200,000 a year, two per toy: a crank for each end of the shaft that makes a toy dog rear. One part should serve both ends.

Distances run outward from the gearbox wall's outer face, along the shaft's axis. The wall is ABS, 1.5 mm thick, with a 5.6 mm hole. The shaft's end is steel, 3 mm, knurled, and stops at 3.2 mm; the crank's seat stands 1.7 mm inside the datum. At the left end that is a shoulder on the shaft, at the right end the hub of a clutch ring pressed on it, which the crank backs.

Throw is 4.5 mm. On the crank pin run a rod's eye (left end only; bore 5.8 mm, from 3.5 to 7.2 mm) and a link's eye (bore 4.6 mm, from 7.4 to 9.4 mm). A 2.3 × 5 mm tapping screw with a 7 mm washer, at 9.6 mm, holds them on.

At the right end a switch lever lies between 1.3 and 4.5 mm. It must be held 9.7 mm from the axis from 54° to 138° anticlockwise of the pin, seen from outside, and is free below 8.1 mm.

Loads: 0.1 N·m on the shaft, 60 N from the link. One turn a second.

The crank is a bearing, a cam and a stepped pin in one piece, so it is moulded in acetal, which slides well on ABS and PA6 and is stiff enough for the pin.

A journal of 5.4 mm turns in the wall's hole, which saves a bush, and seats on the shaft's shoulder or, at the right end, on the clutch ring's hub. The 2.96 mm bore is pressed on the knurl.

The web, 3 mm thick, is itself the cam. Its radius is 9.7 mm over the 84° in which the switch must stay shut and 7.8 mm elsewhere, with straight ramps between. On the left end the cam does nothing, but one mould makes both cranks.

The pin steps from 5.6 mm for the rod to 4.4 mm for the link, and the step keeps the two eyes apart. The link pulls 5.1 mm outside the web: 60 × 5.1 = 306 N·mm gives about 18 MPa at the root, with the screw's 1.8 mm pilot taken off. That is under a third of acetal's strength.

The part in build123d (millimetres):

```python
"""Crank. Its own journal turns in the gearbox's wall. Its web is a cam, which on the right holds the home switch shut while the paws are down.

Z = 0 is the web's inner face, 0.3 outside the gearbox wall's outer face; Z points outward, and X toward the pin.
CRANK_Y, LINK_Y and the last figure of CRANK_COLLAR run from the toy's middle, from which the wall's outer face lies 10 away."""

from math import acos, atan2, cos, degrees, radians, sin, tan
from build123d import *

PRESS = 0.04  # interference of a press fit in plastic. On the cross shafts the knurl's ridges stand 0.16 more
SMALL_SCREW = (2.3, 4.4, 1.8, 4.8)
HIP = (70.5, 35.6)
MODULE = 0.5
OUTPUT_CLOSER = 0.05
PINION = 10
WHEEL = 36
OUTPUT = 40
CROWN_AT = (54, 41.5)
TRAIN_ANGLES = (23, 90, 182)
CRANK_BEARING = 5.4
THROW, HIP_ARM, HIP_ARM_ANGLE = 4.5, 20.5, 159  # crank; the hip arm's length and heading, on all fours
CRANK_PHASE = -45  # on all fours, from its dead centre; through twice this angle the dog stands on paws and heels, and the paws draw it about 7 along
PIN_D = 4.4
JOURNAL_D = 5.6
LINK_T = 2
ARM_T = 3
CRANK_Y = 10.3
LINK_Y = 17.4
CRANK_END_D = 3
CRANK_COLLAR = (8.2, 1.2, 8.3)
CAM_BASE = 7.8
CAM_R = 9.7
HOME_ANGLE = -15


def toward(degrees, length=1):
    return Vector(length * cos(radians(degrees)), length * sin(radians(degrees)))


def outline(*runs, radius=0):
    """A flat face. One run: a polygon, its corners rounded by radius. Several: a spline through each, joined end to end by lines."""
    if len(runs) == 1:
        face = Face(Wire.make_polygon([Vector(*p) for p in runs[0]]))
        face = face.fillet_2d(radius, face.vertices()) if radius else face
    else:
        edges = []
        for run, after in zip(runs, runs[1:] + runs[:1]):
            if len(run) > 1:
                edges.append(Edge.make_spline([Vector(*p) for p in run]) if len(run) > 2 else Edge.make_line(*run))
            if run[-1] != after[0]:
                edges.append(Edge.make_line(run[-1], after[0]))
        face = Face(Wire(edges))
    return face if face.normal_at().Z > 0 else -face


def post(at, way, d, length, draft=0.0):
    """A round post or pin of diameter d at its start, narrowing by the draft."""
    plane = Plane(origin=at, z_dir=way)
    return Solid.make_cone(d / 2, d / 2 - length * tan(radians(draft)), length, plane) if draft else Solid.make_cylinder(d / 2, length, plane)


def turned(points, plane=Plane.XY):
    """The (radius, height) outline turned about the plane's normal."""
    return plane * Solid.revolve(Plane.XZ * outline(points), 360, Axis.Z)


CUT = Mode.SUBTRACT
UP, DOWN = (Align.CENTER, Align.CENTER, Align.MIN), (Align.CENTER, Align.CENTER, Align.MAX)


def step(at, angle, length):
    return at[0] + length * cos(radians(angle)), at[1] + length * sin(radians(angle))


def heading(a, b):
    return degrees(atan2(b[1] - a[1], b[0] - a[0]))


SECOND_AT = step(CROWN_AT, TRAIN_ANGLES[0], MODULE * (PINION + WHEEL) / 2)
THIRD_AT = step(SECOND_AT, TRAIN_ANGLES[1], MODULE * (PINION + WHEEL) / 2)
CRANK_AT = step(THIRD_AT, TRAIN_ANGLES[2], MODULE * (PINION + OUTPUT) / 2 - OUTPUT_CLOSER)
ARM_PIN = step(HIP, HIP_ARM_ANGLE, HIP_ARM)
CRANK_TURN = heading(ARM_PIN, CRANK_AT) + CRANK_PHASE


def bore(d, z0, z1):
    """A hole along Z with a lead-in at both ends."""
    return turned([(0, z0), (d / 2 + 0.2, z0), (d / 2, z0 + 0.3), (d / 2, z1 - 0.3), (d / 2 + 0.2, z1), (0, z1)])


PIN_END = LINK_Y + LINK_T + 0.2  # of the crank's pin, from the toy's middle

journal, length = CRANK_Y - CRANK_COLLAR[2], PIN_END - CRANK_Y
lobe = [CRANK_TURN - HOME_ANGLE - 3, CRANK_TURN - HOME_ANGLE - CRANK_PHASE, CRANK_TURN - HOME_ANGLE - 2 * CRANK_PHASE - 9]
ramp = degrees(acos(CAM_BASE / CAM_R))
with BuildPart() as crank:
    with BuildSketch():
        with BuildLine():
            top = ThreePointArc(*[toward(turn, CAM_R) for turn in lobe])
            base = ThreePointArc(*[toward(turn, CAM_BASE) for turn in (lobe[2] + ramp, lobe[1] + 180, lobe[0] - ramp)])
            Line(top @ 1, base @ 0)
            Line(base @ 1, top @ 0)
        make_face()
    extrude(amount=ARM_T)
    with Locations((THROW, 0)):
        Cylinder(JOURNAL_D / 2, LINK_Y - CRANK_Y - 0.1, align=UP)
        Cylinder(PIN_D / 2, length, align=UP)
    chamfer(crank.edges().group_by(Axis.Z)[-1], 0.2)
    Cylinder(CRANK_BEARING / 2, journal, align=DOWN)
    add(bore(CRANK_END_D - PRESS, -journal, ARM_T), mode=CUT)
    add(post((THROW, 0, length), (0, 0, -1), SMALL_SCREW[2], length - 1.2), mode=CUT)

result = crank.part
```
